This part gives a rover's wheel its grip on sand and rock. Two of them, end to end, go round each of six wheels; with two rovers a year we need 24.

Datum is the wheel's centre and mid-plane. The tread below is 0.3 mm spring foil with 32 flats, 61 mm from the centre to their outer faces, one every 11.25°. Each part covers 16 flats. The second and fifteenth of these have 2.1 mm rivet holes at -9, 0 and +9 mm from the mid-plane. Slits between the tread's fingers begin 13.8 mm either side of the mid-plane; stay inside them. The wheel's leg passes over the tread at 69.5 mm radius.

The tread flexes as it rolls, and the part must flex with it. Peak drive is 35 N at the rim, in dry sand and grit.

Grip needs edges that stand up, while flexing needs a thin skin. One piece of 0.3 mm stainless foil does both if I cut it as a ladder. It is laser-cut flat, the teeth are bent out, and it is rolled to a half ring.

Each of the 16 rungs lies on one flat of the tread. Both its long edges are bent outward, which makes a channel 6 mm wide and 23 mm long. Each edge has ten teeth at 2.3 mm pitch, 0.8 mm deep, with their tips at 63 mm radius, 6.5 mm inside the leg. The bends stiffen the rungs, so the flexing falls to the two rails between them, which are only 1.6 mm wide.

The band is 27.4 mm wide and so ends 0.1 mm short of the slits on each side. Rungs two and fifteen have three 2.1 mm holes each, to match the tread.

The part in build123d (millimetres):

```python
"""Cleat band. Half way round a wheel: a ladder of foil whose rungs have both edges toothed and bent outward; each rung is spot-welded to the tread."""

from math import atan2, degrees, pi, sqrt, tan
from build123d import *

WHEEL_R, TREAD_R, FOIL, FINGERS = 63, 61, 0.3, 32
CURL_R = 10
CLEATS, CLEAT_HALF, CLEAT_W, TOOTH_PITCH, TEETH, TOOTH_DEPTH, RELIEF = FINGERS // 2, 13.7, 6, 2.3, 10, 0.8, 0.6  # narrow rails link the cleats
RIVETS = (-9, 0, 9)
RIVETED = (1, CLEATS - 2)
SHEET = 1.5
BEND_R = 1.5
CUT = Mode.SUBTRACT


def outline(points):
    """A face through points (u, v); a third number rounds that corner."""
    face = Face(Wire.make_polygon([p[:2] for p in points]))
    for p in points:
        if len(p) == 3:
            face = face.fillet_2d(p[2], [face.vertices().sort_by_distance((*p[:2], 0))[0]])
    return face if face.normal_at().Z > 0 else -face


def rect(u0, u1, v0, v1, r=0):
    return outline([(u, v, r) if r else (u, v) for u, v in ((u0, v0), (u1, v0), (u1, v1), (u0, v1))])


def disc(d, u=0, v=0):
    return Face(Wire.make_circle(d / 2, Plane((u, v, 0))))


def prism(face, axis, start, end, mode=Mode.ADD):
    """Extrudes a sketch drawn in (y, z), (x, z) or (x, y) along the third axis."""
    plane = {"x": Plane.YZ.offset(start), "y": Plane.XZ.offset(-start), "z": Plane.XY.offset(start)}[axis]
    way = {"x": (1, 0, 0), "y": (0, 1, 0), "z": (0, 0, 1)}[axis]
    extrude([plane * f for f in (face if isinstance(face, list) else [face])], amount=end - start, dir=way, mode=mode)


def holes(d, spots, axis, start, end):
    prism([disc(d, *spot) for spot in spots], axis, start, end, CUT)


def bend(a, b, u, v, t=SHEET, r=BEND_R):
    """A bend of sheet about the line from a to b, between the directions u and v."""
    a, b, u, v = map(Vector, (a, b, u, v))
    section = Face(Wire.make_polygon([a + u * r, a + u * (r + t), b + u * (r + t), b + u * r]))
    revolve(section, Axis(a, u.cross(v)), u.get_angle(v))


HALF_PITCH = 180 / FINGERS


def band_sector(apothem, half_width, sides=(1, -1)):
    """One flat of a foil band, with half of the bend to each neighbour."""
    centre, half = apothem - CURL_R, (apothem - CURL_R) * tan(pi / FINGERS)
    prism(rect(apothem, apothem + FOIL, -half, half), "z", -half_width, half_width)
    for side in sides:
        section = Plane.XZ.offset(-side * half) * rect(apothem, apothem + FOIL, -half_width, half_width)
        revolve(section, Axis((centre, side * half, 0), (0, 0, side)), HALF_PITCH)


def band(sectors):
    """Joins sectors, a finger's pitch apart."""
    def is_joint(face):
        return all(abs(abs(degrees(atan2(v.Y, v.X))) - HALF_PITCH) < 1e-4 for v in face.vertices())
    skins = {id(s): [f for f in s.faces() if not is_joint(f)] for s in sectors}
    return Solid(Shell([f.rotate(Axis.Z, 2 * k * HALF_PITCH) for k, s in enumerate(sectors) for f in skins[id(s)]])).fix()


CLEAT_ROOT, CLEAT_WEB, CLEAT_L = TREAD_R + 2 * FOIL, CLEAT_W / 2 - 2 * FOIL, TEETH * TOOTH_PITCH
CLEAT_TEETH = [(sqrt(WHEEL_R ** 2 - (CLEAT_W / 2) ** 2) - TOOTH_DEPTH * (k % 2 == 0), (k - TEETH) * TOOTH_PITCH / 2) for k in range(2 * TEETH + 1)]


def cleat_sector(sides=(1, -1), riveted=False):
    half = CLEAT_L / 2
    with BuildPart() as part:
        band_sector(TREAD_R, CLEAT_HALF, sides)
        for side in (1, -1):
            prism(rect(TREAD_R - 2, TREAD_R + 2, *sorted((side * CLEAT_WEB, side * 9))), "z", -half - RELIEF, half + RELIEF, CUT)
            bend((CLEAT_ROOT, side * CLEAT_WEB, -half), (CLEAT_ROOT, side * CLEAT_WEB, half), (-1, 0, 0), (0, side, 0), FOIL, FOIL)
            prism(outline([(CLEAT_ROOT, -half), *CLEAT_TEETH, (CLEAT_ROOT, half)]), "y", *sorted((side * (CLEAT_WEB + FOIL), side * CLEAT_W / 2)))
        if riveted:
            holes(2.1, [(0, z) for z in RIVETS], "x", TREAD_R - 2, TREAD_R + 2)
    return part.part


plain, riveted = cleat_sector(), cleat_sector(riveted=True)

result = band([cleat_sector([1]), *[riveted if k in RIVETED else plain for k in range(1, CLEATS - 1)], cleat_sector([-1])])
```
